- Holds the top end of a tilt actuator beside a mast post on a glass lifter.
- Datum: the centre line of the post's back face, level with the actuator's pin. The post is 45 mm square tube with 6 mm corner radii.
- The pin lies 80 mm to the right and 49.5 mm in front of the datum. It sits in two ears, 6 mm thick and 23 mm apart, whose feet run from 22 mm below to 26 mm above pin level.
- Load: 4.5 kN upward on the pin; take it as vertical.
- From 2 mm above pin level, another clamp occupies the space up to 44 mm right of the post's centre line.
- A turning frame passes 16.5 mm behind the post's back face.
- Indoors; 60 a year.

The push acts in front of the plate as well as beside the post, so it twists the plate: 4.5 kN × 55 mm = 250 Nm. Thickness resists twist best, but the passing frame limits it. At 12 mm the plate leaves 4.5 mm of clearance.

Its narrowest upright section before the ears is about 77 × 12 mm, where the shear stress is 75 MPa. A 6 mm plate would reach about 270 MPa, past the yield of S355 in shear.

The outline is laser-cut. A 92 mm deep root lies on the post and stops 8 mm below the neighbouring clamp. The arm then steps up beside that clamp, 12 mm clear of it, to back the full height of the ears. The lower corner is cut away at a slant.

The left edge ends 16 mm from the post's centre line, still on the flat, but only 0.5 mm short of the corner radius. A 4 mm fillet weld there runs on to the radius, which falls away 1.1 mm under its toe, so the weld must fill that too. The plate is powder coated with the post.

CAD program (CadQuery, mm):

```python
"""Bracket plate. Carries the tilt actuator; it is welded flat behind the right post, where the turning frame passes.

The origin is on the post's centre line, 52 mm below the pin, on the plate's rear face; x points right, y up and z forward to the post.
"""

import cadquery as cq

POST_X = 160
CRANK_X = 240
TILT_ANCHOR = cq.Vector(CRANK_X, 38, 718)
BRACKET_Z, BRACKET_T = 666, 12


def rounded(points, radius):
    """A polygon with its corners rounded."""
    return cq.Sketch().polygon([*points, points[0]]).vertices().fillet(radius).reset()


reach, top = CRANK_X - POST_X + 26, TILT_ANCHOR.z - BRACKET_Z + 32
face = rounded([(-16, -46), (38, -46), (reach, 10), (reach, top), (reach - 50, top), (reach - 50, 46), (-16, 46)], 6)

result = cq.Workplane("XY").placeSketch(face).extrude(BRACKET_T)
```
